On the roof of a benchtop incubator, a door hinge and its screws need covering against spills, cloths and fingers, with nothing to carry but a knock. Taking the M4 thread in the hinge plate as x 0, y 0 (y towards the back) and the roof as z 0, the plate is 4 mm thick and reaches from x -23 to 27 and y -44 to 50, with its front left corner cut off from (-23, 4) to (6, -44) and every corner then rounded to a 6 mm radius, and screw heads of 9.5 mm stand up to z 7.7 at (-13, 38), (13, 38) and (13, 20). The cabinet's front is at y 8, the door's bush turns 2 mm below roof level under the front end, the cabinet may grow 125 mm higher, surfaces are wiped with 70% ethanol, and the yearly need is 2,000.

A cap with an inside well is one simple moulding, and 2,000 a year repay the tool. I mould it in ABS with walls of 2 to 2.5 mm, so that they cool nearly alike.

It is 59 x 105 mm at the rim and 22 mm high. The outline follows the hinge plate's cut corner and leaves 1.5 mm or more round the plate at the rim. The sides lean in by 10°, so the part leaves the mould easily. The rim ends at roof level, above the turning bush.

One M4 screw holds it. Its well stands on the hinge plate at z 4, so tightening presses plastic on metal and doesn't bow the top. The well's floor is 2.5 mm thick, which leaves 3.5 mm of a 6 mm screw for the 4 mm plate, so its tip stays 0.5 mm inside the plate, which overhangs the cabinet's front here. The well is 9 mm wide at the floor for an 8 mm head, which sits well below the top.

The part in CadQuery (millimetres):

```python
"""Hinge cover."""

import cadquery as cq

PLATE = 4
HINGE_COVER_H = 22
WALL = 2.5  # sides, top and the well's floor

outline = cq.Wire.makePolygon(
    [
        cq.Vector(-28, 56),
        cq.Vector(-28, 2),
        cq.Vector(2, -49),
        cq.Vector(31, -49),
        cq.Vector(31, 56),
    ],
    close=True,
)
outline = outline.fillet2D(10, outline.Vertices())

cavity = (
    cq.Workplane("XY")
    .add(outline)
    .toPending()
    .offset2D(-WALL)
    .extrude(HINGE_COVER_H - WALL, taper=10)
    .faces(">Z")
    .edges()
    .fillet(1)
)

# screw well
well = cq.Solid.makeCone(6.5, 7, HINGE_COVER_H - PLATE - WALL, pnt=cq.Vector(0, 0, PLATE))
well_bore = cq.Solid.makeCone(4.5, 5, HINGE_COVER_H, pnt=cq.Vector(0, 0, PLATE + WALL))
screw_hole = cq.Workplane("XY").circle(2.25).extrude(HINGE_COVER_H)

cover = (
    cq.Workplane("XY")
    .add(outline)
    .toPending()
    .extrude(HINGE_COVER_H, taper=10)
    .faces(">Z")
    .edges()
    .chamfer(2)
    .cut(cavity)
    .union(cq.Workplane(obj=well))
    .cut(cq.Workplane(obj=well_bore))
    .cut(screw_hole)
)

result = cover
```
